- Carries a servo motor on its machine and holds the front bearing and shaft seal.
- Datum: flange face z = 0 on the shaft axis, rear positive.
- Machine: 110 j6 spigot, 3.5 high; four M8 bolts on a 130 circle at 45°, heads behind the flange on 15 mm washers.
- Stator: joint at z = 32, with a 108 bore 3 deep, its mouth chamfered 0.3; cross-shaped, 126 overall. Its winding reaches forward to z = 21.5, 103 across flats, 106 over corners, 75 inside.
- Bearing 62 × 16, rear face at z = 31.5, sliding on a 2 mm high spring in front of it (up to 247 N). Seal 52 × 5 from z = 7.5, pressed in from the front.
- Four M6 tie screws at (-32, 55.5) and each quarter turn, ending at z = 10. A 3 mm pin at (-34.5, -58) enters 5.5.
- 950 N across the bearing; coolant; 112 °C.
- 20,000 a year.

The bearing has to sit inside the winding's 75 mm opening, so the shield is a cup with a hub in its middle. I die-cast it in A380. The hub is 72 mm across at its foot, which leaves 4 to 5 mm of wall round the 62 mm bore, and eight ribs carry the 950 N out to the flange and walls.

The flange is 10 mm thick at its rim and 7.5 under the bolt heads. Scallops of 8.5 mm radius behind it make room for the bolt heads and washers. They come close to the stator's 108 mm register, and 2.8 mm of face remains there for sealant.

Most cast surfaces have 1 to 3 degrees of draft, so every round seat is turned afterwards: spigot, stator register, bearing bore and seal seat. The seal stops on a 48 mm shoulder. The tie threads start at z = 21, deep in the casting, and are blind, so coolant cannot follow them. The screws engage 11 mm, nearly twice their diameter, as aluminium needs.

CAD program (FreeCAD, mm):

```python
"""Front shield."""

import FreeCAD as App
import Part
from FreeCAD import Vector
from math import acos, cos, degrees, radians, sin, tan

HALF, LOBE, NOTCH_R, LOBE_R = 63, 39.5, 10, 5
FRONT_LEN = 32
DRAFT = 1
CORE_DRAFT = 2
PIN_DRAFT = 3
STOCK, LEAD_IN = 0.5, 0.5  # machining stock and lead-in chamfers
ROOM_R = 54
RIB = 3.5
FRONT_WALL, FRONT_PAD, FRONT_PAD_W = 4, 52.2, 16  # four pads on the diagonals carry the front register
FRONT_REGISTER_D = 108
REGISTER_LEN = 2.5
REGISTER_PLAY = 0.06
TIE_AT = (-32, 55.5)
TIE_HOLE = 6.6
TIE_THREAD_Z = 21
TIE_TAP = 13.5
DOWEL_AT = (-34.5, -58)
DOWEL_D = 3
DOWEL_DEPTH = 5.5
FLANGE_T, FLANGE_CORNER_D, FLANGE_EDGE = 10, 156, 1.5
BOLT_CIRCLE, BOLT_HOLE, BOLT_MOUTH, BOLT_SINK = 130, 9, 9.6, 12
SCALLOP_R, HEAD_ROOM = 8.5, 7.5  # the notches are deepened for ISO 4762 M8 mounting bolts on ISO 7092 washers
SPIGOT_D, SPIGOT_BORE, SPIGOT_H = 110, 104, 3.5
RECESS_Z, NOSE_D, NOSE_Z, SEAL_D = 6, 62, 2, 52
SEAL_Z, SEAL_W = 7.5, 5
SEAL_STOP_D, SEAL_STOP_Z = 48, SEAL_Z + SEAL_W  # the shoulder that the seal is pressed to
FRONT_HUB_R, FRONT_RIB_H, FLANGE_WEB, FLANGE_RIM, BOLT_SEAT = 36, 8, 4, 3, 7.5
FRONT_BEARING, FRONT_BEARING_Z, SPRING_ROOM = (30, 62, 16), 15.5, 2  # 6206
SEAT_PLAY = 0.01
SPRING_Z = FRONT_BEARING_Z - SPRING_ROOM
FRONT_HUB_Z = FRONT_BEARING_Z + FRONT_BEARING[2] - LEAD_IN
THREAD_PITCH = {3: 0.5, 4: 0.7, 5: 0.8, 6: 1, 8: 1.25}
TAP_DRILL = {3: 2.5, 4: 3.3, 5: 4.2, 6: 5, 8: 6.8}
ORIGIN, AXIS_X, AXIS_Z = Vector(0, 0, 0), Vector(1, 0, 0), Vector(0, 0, 1)
QUARTERS = (0, 90, 180, 270)


def polar(r, angle):
    return r * cos(radians(angle)), r * sin(radians(angle))


def slope(angle):
    return tan(radians(angle))


def turned(x, y, angle):
    c, s = polar(1, angle)
    return x * c - y * s, x * s + y * c


def pinwheel(x, y):
    return [(x, y), (-y, x), (-x, -y), (y, -x)]


TIES = pinwheel(*TIE_AT)
BOLTS = pinwheel(*polar(BOLT_CIRCLE / 2, 45))
SCALLOPS = pinwheel(*polar(BOLT_CIRCLE / 2 - HEAD_ROOM + SCALLOP_R, 45))


def half_section(*points):
    """A closed outline of (radius, z) points, revolved about Z."""
    corners = [Vector(r, 0, z) for r, z in points]
    face = Part.Face(Part.makePolygon(corners + corners[:1]))
    return face.revolve(ORIGIN, AXIS_Z, 360)


def rounded(corners, z=0, inset=0):
    """A closed counterclockwise outline of (x, y, radius) corners, moved inward by the inset."""
    points = [Vector(x, y, z) for x, y, _ in corners]
    bends = []
    for i, (_, _, radius) in enumerate(corners):
        before = (points[i] - points[i - 1]).normalize()
        after = (points[(i + 1) % len(points)] - points[i]).normalize()
        n1, n2 = Vector(before.y, -before.x, 0), Vector(after.y, -after.x, 0)
        miter = (n1 + n2) * (1 / (1 + n1.dot(n2)))
        if radius:
            reach = radius if before.cross(after).z > 0 else -radius  # negative in an inner corner
            centre = points[i] - miter * reach
            middle = (n1 + n2).normalize()
            bends.append([centre + n * (reach - inset) for n in (n1, middle, n2)])
        else:
            bends.append([points[i] - miter * inset])
    edges = []
    for i, bend in enumerate(bends):
        if len(bend) == 3:
            edges.append(Part.Arc(*bend).toShape())
        edges.append(Part.LineSegment(bend[-1], bends[(i + 1) % len(bends)][0]).toShape())
    return Part.Wire(edges)


def body_outline(z=0, inset=0):
    quarter = [(HALF, LOBE, LOBE_R), (LOBE, LOBE, NOTCH_R), (LOBE, HALF, LOBE_R)]
    return rounded([(*turned(x, y, turn), r) for turn in QUARTERS for x, y, r in quarter], z, inset)


def flange_outline(z, inset=0):
    """A square with its corners cut by a circle, and rounded where the two meet"""
    r, reach = LOBE_R - inset, FLANGE_CORNER_D / 2 - LOBE_R
    lean = degrees(acos((HALF - LOBE_R) / reach))
    corners = []
    for turn in QUARTERS:
        first = Vector(*polar(reach, turn + lean), z)
        second = Vector(*polar(reach, turn + 90 - lean), z)
        corner = [first + Vector(*polar(r, turn + a), 0) for a in (0, lean / 2, lean)]
        corner.append(Vector(*polar(reach + r, turn + 45), z))
        corner += [second + Vector(*polar(r, turn + a), 0) for a in (90 - lean, 90 - lean / 2, 90)]
        corners.append(corner)
    edges = []
    for i, corner in enumerate(corners):
        edges += [Part.Arc(*corner[k:k + 3]).toShape() for k in (0, 2, 4)]
        edges.append(Part.LineSegment(corner[-1], corners[(i + 1) % 4][0]).toShape())
    return Part.Wire(edges)


def rim_outline(z, inset=0):
    return flange_outline(z, FLANGE_RIM + inset)


def front_room(z, inset=0):
    """The hollow of the front shield: four lobes, each with a tie screw's boss, and between them the pads that carry the register."""
    side, top, boss = LOBE - FRONT_WALL, HALF - FRONT_WALL, TIE_AT[0] + 6
    x, y = turned(FRONT_PAD, FRONT_PAD_W / 2, 45)
    tie_side = [(boss, top), (boss, 51), (-x - 2, y + 4.5), (-x, y)]
    open_side, dowel_side = [(x, y), (side, 52.5), (side, top)], [(x, y), (side, 52.5), (side - 7, top)]
    corners = [(*turned(*corner, turn), 2.5) for turn in QUARTERS for corner in (dowel_side if turn == 180 else open_side) + tie_side]
    return rounded(corners, z, inset)


def drafted(outline, z, length, angle, tip_radius=0):
    """A prism that narrows away from its outline at z; a negative length runs toward the front."""
    tip = z + length
    prism = Part.makeLoft([outline(z), outline(tip, abs(length) * slope(angle))], True, True)
    if tip_radius:
        prism = prism.makeFillet(tip_radius, [e for e in prism.Edges if all(abs(v.Z - tip) < 1e-5 for v in e.Vertexes)])
    return prism


def drafted_discs(d, z, length, angle, places=((0, 0),)):
    way = Vector(0, 0, 1 if length > 0 else -1)
    tip_r = d / 2 - abs(length) * slope(angle)
    return [Part.makeCone(d / 2, tip_r, abs(length), Vector(x, y, z), way) for x, y in places]


def bolt_seats():
    """The sunken seats of the mounting bolts' heads, inside the flange's rim"""
    depth = BOLT_SEAT - FLANGE_T
    return drafted(rim_outline, FLANGE_T, depth, PIN_DRAFT).cut(drafted(body_outline, FLANGE_T, depth, -PIN_DRAFT))


def ribs(z, height, angle, inner, outer, start=0):
    def outline(level, inset=0):
        w = RIB / 2
        return rounded([(inner, -w, 0), (outer, -w, 0), (outer, w, 0), (inner, w, 0)], level, inset)

    spoke = drafted(outline, z, height, angle)
    return [spoke.rotated(ORIGIN, AXIS_Z, start + turn) for turn in QUARTERS]


def drill_depth(d, tap_depth):
    """A blind thread is drilled three pitches deeper than it is tapped."""
    return tap_depth + 3 * THREAD_PITCH[d]


def point_length(d):
    """Of a 140 degree drill."""
    return d / 2 * slope(20)


def drilled(d, depth):
    """A blind hole from z = 0 down."""
    return half_section((0, 0), (d / 2, 0), (d / 2, -depth), (0, -depth - point_length(d)))


def tapped(d, depth):
    """A blind tapped hole from z = 0 down."""
    thread = Part.makeCylinder(d / 2, depth, Vector(0, 0, -depth))
    return drilled(TAP_DRILL[d], drill_depth(d, depth)).fuse(thread)


def register_profile(face, way, d):
    """The turned path over a register and out along its joint face; way is the side on which it stands."""
    r, tip = (d - REGISTER_PLAY) / 2, face + way * REGISTER_LEN
    return [(r - LEAD_IN, tip), (r, tip - way * LEAD_IN), (r, face), (FLANGE_CORNER_D / 2, face)]


def turned_off(profile, way):
    """All that lies beyond a turned end, whose profile runs outward."""
    far = profile[0][1] + 5 * way
    return half_section((0, profile[0][1]), *profile, (profile[-1][0], far), (0, far))


def bored_out(profile):
    return half_section((0, profile[0][1]), *profile, (0, profile[-1][1]))


FRONT_SEAT_R = (FRONT_BEARING[1] + SEAT_PLAY) / 2
FRONT_REGISTER = register_profile(FRONT_LEN, 1, FRONT_REGISTER_D)
SPIGOT_PROFILE = [(SPIGOT_D / 2 - LEAD_IN, -SPIGOT_H), (SPIGOT_D / 2, LEAD_IN - SPIGOT_H), (SPIGOT_D / 2, 0), (FLANGE_CORNER_D / 2 + 1, 0)]
FRONT_BORE = [(FRONT_SEAT_R + LEAD_IN, FRONT_HUB_Z), (FRONT_SEAT_R, FRONT_HUB_Z - LEAD_IN), (FRONT_SEAT_R, SPRING_Z), (SEAL_STOP_D / 2, SPRING_Z)]
SEAL_BORE = [(SEAL_D / 2 + LEAD_IN, NOSE_Z), (SEAL_D / 2, NOSE_Z + LEAD_IN), (SEAL_D / 2, SEAL_STOP_Z), (SEAL_STOP_D / 2, SEAL_STOP_Z)]


def face_recess():
    """The ring-shaped hollow between the spigot and the nose round the shaft."""
    outer, nose, tip = SPIGOT_BORE / 2, NOSE_D / 2, -SPIGOT_H - STOCK
    recess = rounded([(0, tip, 0), (outer, tip, 0), (outer - 0.6, RECESS_Z, 1.5), (nose + 2, RECESS_Z, 1.5), (nose, NOSE_Z, 1), (0, NOSE_Z, 0)])
    return Part.Face(recess).rotated(ORIGIN, AXIS_X, 90).revolve(ORIGIN, AXIS_Z, 360)


def front_casting():
    joint, tip = FRONT_LEN + STOCK, FRONT_LEN + REGISTER_LEN + STOCK
    casting = drafted(flange_outline, FLANGE_EDGE, FLANGE_T - FLANGE_EDGE, DRAFT, FLANGE_EDGE)
    casting = casting.fuse([
        drafted(flange_outline, FLANGE_EDGE, -FLANGE_EDGE - STOCK, 35),
        drafted(body_outline, FLANGE_EDGE, joint - FLANGE_EDGE, DRAFT),
        *drafted_discs(SPIGOT_D + 3 * STOCK, -STOCK, -SPIGOT_H, PIN_DRAFT),
        *drafted_discs(FRONT_REGISTER_D + 3 * STOCK, joint, REGISTER_LEN, PIN_DRAFT),
    ]).removeSplitter()
    casting = casting.cut(bolt_seats())
    casting = casting.cut(drafted_discs(2 * SCALLOP_R, BOLT_SEAT, tip - BOLT_SEAT, -DRAFT, SCALLOPS))
    # room for the coil ends, with a raised floor, the bearing hub and eight ribs
    casting = casting.cut(drafted(front_room, tip, FLANGE_WEB - tip, CORE_DRAFT, 1))
    casting = casting.fuse([
        *drafted_discs(SPIGOT_D, FLANGE_WEB, FLANGE_T - FLANGE_WEB, 2 * PIN_DRAFT),
        *drafted_discs(2 * FRONT_HUB_R, FLANGE_T, FRONT_HUB_Z + STOCK - FLANGE_T, CORE_DRAFT),
        *ribs(FLANGE_WEB, FLANGE_T + FRONT_RIB_H - FLANGE_WEB, CORE_DRAFT, FRONT_HUB_R - 2, HALF - 2),
        *ribs(FLANGE_T, FRONT_RIB_H, PIN_DRAFT, FRONT_HUB_R - 2, ROOM_R + 2, 45),
    ]).removeSplitter()
    casting = casting.cut(face_recess())
    # cored holes
    for holes in (
        drafted_discs(FRONT_BEARING[1] - STOCK, FRONT_HUB_Z + STOCK, SPRING_Z - FRONT_HUB_Z, CORE_DRAFT),
        drafted_discs(SEAL_D - STOCK, NOSE_Z, SEAL_STOP_Z - STOCK - NOSE_Z, PIN_DRAFT),
        drafted_discs(SEAL_STOP_D - STOCK, SEAL_Z, SPRING_Z + STOCK - SEAL_Z, PIN_DRAFT),
        drafted_discs(BOLT_MOUTH, -STOCK, BOLT_SEAT + STOCK, PIN_DRAFT, BOLTS),
        drafted_discs(TIE_HOLE + 1, joint, TIE_THREAD_Z - joint, PIN_DRAFT, TIES),
        drafted_discs(TAP_DRILL[6] - 0.3, TIE_THREAD_Z, -drill_depth(6, TIE_TAP), 2.5, TIES),
    ):
        casting = casting.cut(holes)
    return casting


shield = front_casting()
shield = shield.cut(turned_off(SPIGOT_PROFILE, -1))
shield = shield.cut(turned_off(FRONT_REGISTER, 1))
shield = shield.cut(bored_out(FRONT_BORE + SEAL_BORE[::-1]))
shield = shield.cut(Part.makeCylinder(FRONT_HUB_R, 1, Vector(0, 0, FRONT_HUB_Z)))
for x, y in BOLTS:
    shield = shield.cut(Part.makeCylinder(BOLT_HOLE / 2, FLANGE_T + 1, Vector(x, y, 0)))
    shield = shield.cut(Part.makeCone(BOLT_SINK / 2, BOLT_HOLE / 2, (BOLT_SINK - BOLT_HOLE) / 2, Vector(x, y, 0)))
for x, y in TIES:
    shield = shield.cut(tapped(6, TIE_TAP).translated(Vector(x, y, TIE_THREAD_Z)))
shield = shield.cut(drilled(DOWEL_D, DOWEL_DEPTH).translated(Vector(*DOWEL_AT, FRONT_LEN)))

result = shield.removeSplitter()
Part.show(result)
```
